The upper end of a sloping roller conveyor rests on two legs, and this part is the long upper section of each. Heights count from the top of the foot plate. A steel channel, 35 mm wide, 30 mm deep and 230 mm tall, already rises from the foot, with two M8 holes at 150 and 205 mm. The conveyor's rail passes over the leg at 770 mm, sloping by 7°, and is held by a gusset welded to the leg's inner side. Braces are welded on as well. Up to about 120 mm the foot's nut must stay within reach of a spanner. Each leg carries about 300 N. The frames are built 120 a year, so 240 legs.

The load is small: 300 N spread over this section is little more than 1 MPa. The gusset brings it in at the open edges, 26 mm from the section's centroid, and the bending raises the stress there to about 6 MPa, which is still little for steel. What counts is that the leg fits over the lower channel, can be welded and leaves the nut free.

I use S235 channel, 40 × 40 × 2 mm. Its 36 mm inside slips over the 35 mm channel with 0.5 mm of play on each side. The open side faces the other leg, and the gusset is welded across its edges.

The leg runs from 125 to 767 mm, so it is 642 mm long. It starts above the spanner's room and overlaps the lower channel by 105 mm, where two M8 bolts pass both webs.

At the top a square cut is enough. Over the leg's 40 mm the sloping rail drops by about 5 mm, and the leg ends just under its lowest point; the gusset carries the rail. After sawing come two 9 mm holes, then welding and powder coating.

CAD program (CadQuery, mm):

```python
"""Tall leg."""

import math
import cadquery as cq

CLEARANCE = {2.5: 2.9, 3: 3.4, 4: 4.5, 5: 5.5, 6: 6.6, 8: 9, 10: 11, 12: 13.5}  # ISO 273, medium
CONVEYOR_AT, CONVEYOR_SLOPE, CONVEYOR_LENGTH = (0, 830, 756), 7, 960
RAIL = (80, 35, 5)
LEG, LEG_WALL, LEG_END, LEG_FOOT_T = 40, 2, 56, 5
LEG_LIFT = 12
LEG_BOTTOM = LEG_LIFT + LEG_FOOT_T
LEG_STEP = 125
LEG_BOLTS = (150, 205)
CONVEYOR = cq.Location(CONVEYOR_AT, (1, 0, 0), CONVEYOR_SLOPE)
FAR_LEG = (CONVEYOR * cq.Location((0, CONVEYOR_LENGTH - LEG_END, -RAIL[0]))).toTuple()[0]


def tan(degrees):
    return math.tan(math.radians(degrees))


def channel(width, flange, wall):
    """Its back lies on the x axis, and its flanges stand toward +y."""
    outer, inner = width / 2, width / 2 - wall
    return [
        (-outer, 0), (outer, 0), (outer, flange), (inner, flange),
        (inner, wall), (-inner, wall), (-inner, flange), (-outer, flange),
    ]


def leg_channel(top):
    """Open toward the other leg. Runs from LEG_STEP to just under the sloping rail."""
    height = math.floor(top - LEG_BOTTOM - LEG / 2 * tan(CONVEYOR_SLOPE))
    return (
        cq.Workplane("XY", origin=(0, 0, LEG_STEP))
        .polyline(channel(LEG, LEG, LEG_WALL))
        .close()
        .extrude(height - LEG_STEP)
    )


leg = (
    leg_channel(FAR_LEG[2])
    .copyWorkplane(cq.Workplane("XZ"))
    .pushPoints([(0, z) for z in LEG_BOLTS])
    .circle(CLEARANCE[8] / 2)
    .cutBlind(-LEG_WALL)
)

result = leg
```
